In a pneumatic rotary table, a steel arm strikes its stops in a dry pocket, and the wear dust must not follow the 5 mm ground shaft into the air seal behind. The part that prevents this sits in a round seat in the pocket's floor, 10 mm across and 3 mm deep, with a 5.2 mm shaft hole going on from its bottom; the arm passes 0.5 mm above the floor. The shaft swings up to 190° to and fro and is greased, the part carries no pressure, and 3,000 are needed a year.

Keeping dust out without pressure calls for a light lip, not a full seal. A single NBR ring does it, compression moulded and parted at its shoulder. It is 10.4 mm across for a 10 mm seat, so it holds itself by 0.2 mm a side and needs no fastener.

The lip points toward the dusty pocket. Its bore is 4.6 mm, a grip of 0.2 mm a side on the shaft, and only 0.3 mm long to keep drag low. Below it the bore opens to 5.8 mm, so the body of the ring stays off the shaft. The ring is exactly 3 mm high and ends level with the pocket's floor, leaving the arm its 0.5 mm. The outer body stops at 2 mm, which leaves the lip free to flex. A 0.3 mm chamfer at the lower edge leads it into the seat.

The model, in CadQuery:

```python
"""Scraper."""

import cadquery as cq

EDGE = 0.3  # lead-ins and broken edges
SCRAPER_D, SCRAPER_H, SCRAPER_GRIP = 10, 3, 0.2
SHAFT_D = 5


def journal(d, start, end, lead=EDGE):
    """Outline of an outside diameter, with a chamfer where it starts."""
    return [(d / 2 - lead, start), (d / 2, start + (lead if end > start else -lead)), (d / 2, end)]


lip, heel, shoulder = SHAFT_D / 2 - SCRAPER_GRIP, SHAFT_D / 2 + 0.4, SCRAPER_H - 1
scraper = (
    cq.Workplane("XZ")
    .polyline([(heel, 0), *journal(SCRAPER_D + 2 * SCRAPER_GRIP, 0, shoulder), (heel + 1, shoulder),
               (lip + 0.8, SCRAPER_H), (lip, SCRAPER_H), (lip, SCRAPER_H - EDGE), (heel, SCRAPER_H / 2)])
    .close()
    .revolve(360, (0, 0, 0), (0, 1, 0))
)

result = scraper
```
